- Fixes the plastic side walls of a robot's tower to the metal sheet inside it. Twelve in each tower, 3,600 a year.
- Datum: the inner face of the ABS side wall, where the plane of the sheet's back meets it.
- The wall is 2.5° off square to the sheet, and leans towards the fitting as it leaves the sheet.
- The sheet is 2 thick and ends 3.6 short of the wall. It has slots of 6.5 × 4.5, centred 13 from the wall.
- A 3.9 tapping screw, 13 long, comes through the slot from the sheet's far side.
- A column stands 28.6 from the wall. Beside the lowest four fittings a plate 2 thick lies on it, 26.6 from the wall.
- A person pushes the tower with up to 70 N, and one fitting may have to take it all.

A small block, bonded to the wall and screwed to the sheet, is enough. Thousands a year pay for a mould, and ABS bonds to the ABS wall.

The bonding face is 28 × 18 and tilted by 2.5°, so the end on the sheet lies flat. If 70 N pulls along the screw, 13 from the wall, the glue's edge sees 70 × 13 / (28 × 18² / 6) = 0.6 MPa.

The block reaches 20.5 from the wall, which leaves 8 to the column and 6 to the plate. A boss 8 across surrounds the 3.1 pilot hole, and the screw bites over 11.

The rest is cored from both sides to 2 mm walls and a 2 mm web, so it cools evenly. The hole runs across the mould's pull and needs a slide. I take it right through, so the core pin is plain. The block is symmetrical across its width, so one shape works on either side of the tower.

CAD program (build123d, mm):

```python
"""Tower lug."""

import math
from build123d import *

DRAFT, RIB = 1.2, 2  # mouldings
TOWER_DRAFT = 2.5
TAPPING_PILOT = 3.1
UP = (Align.CENTER, Align.CENTER, Align.MIN)
LUG_W, LUG_END, LUG_BOSS = 28, 7.5, 8
TOWER_LUG_H = 18
TOWER_LUG_REACH = 13


def tan(angle):
    return math.tan(math.radians(angle))


def pierce(places, d, depth=6):
    """Holes that reach so far each way from their places."""
    with Locations(*places):
        Cylinder(d / 2, 2 * depth, mode=Mode.SUBTRACT)


def fitting(corners, width, web):
    """A moulded block, drafted and cored from both sides down to a web."""
    with BuildSketch(mode=Mode.PRIVATE) as section:
        Polygon(*corners, align=None)
    core = offset(section.sketch, -RIB, kind=Kind.INTERSECTION, mode=Mode.PRIVATE)
    extrude(Plane.XZ * section.sketch, amount=width / 2, taper=DRAFT / 2)
    extrude(Plane.XZ.offset(width / 2) * core, amount=(web - width) / 2, taper=DRAFT, mode=Mode.SUBTRACT)
    mirror(about=Plane.XZ)


lean = TOWER_DRAFT
high = TOWER_LUG_H
reach = TOWER_LUG_REACH
hole = TAPPING_PILOT

with BuildPart() as lug:
    fitting(((0, 0), (-high * tan(lean), high), (-reach - LUG_END, high), (-reach - LUG_END, 0)), LUG_W, RIB)
    with Locations((-reach, 0, 1)):
        Cylinder(LUG_BOSS / 2, high - 2, align=UP)
    pierce([Pos(-reach, 0, 0)], hole, high)

result = lug.part
```
